Inside the rear end of a stepper motor, solder joints on an 80 V circuit face an earthed metal floor, and this part insulates that floor from them. The joints lie 32.6 to 36.7 mm from the shaft axis and end about 5.7 mm above the floor, but four locating pegs come within 0.65 mm of it; the part lies loose in an eight-sided recess, 75.3 mm across flats at the floor, round a 50.6 mm boss, with R1 fillets at the foot of both walls. It sees up to 130 °C and no load, and 20,000 are needed a year.

With no load to carry and only 0.65 mm under the pegs, a film is enough: 0.25 mm PET, which leaves 0.4 mm free. It is cut flat on a steel-rule die, the cheapest tool for a plain outline.

The outline is an octagon 73 mm across flats, so the recess keeps the ring from turning and no fastener is needed. That leaves about 1.15 mm a side to the wall, just more than the R1 fillet, so a centred ring lies flat.

The 54 mm hole clears the boss by 1.7 mm all round, again outside the fillet, and still lies well inside the innermost joints. Corners of R3 clear those of the recess.

CAD program (build123d, mm):

```python
"""Cover ring. Insulates the board's solder joints from the rear bell."""

from build123d import *

ROOM_R = 3
POLES = 8
COVER_AF, COVER_BORE, COVER_T = 73, 54, 0.25
HALF_SLOT = 180 / POLES


def octagon(across_flats, corner=0):
    with BuildSketch(mode=Mode.PRIVATE) as sketch:
        RegularPolygon(across_flats / 2, POLES, major_radius=False, rotation=HALF_SLOT)
        if corner:
            fillet(sketch.vertices(), corner)
    return sketch.sketch


with BuildPart() as ring:
    with BuildSketch():
        add(octagon(COVER_AF, ROOM_R))
        Circle(COVER_BORE / 2, mode=Mode.SUBTRACT)
    extrude(amount=COVER_T)

result = ring.part
```
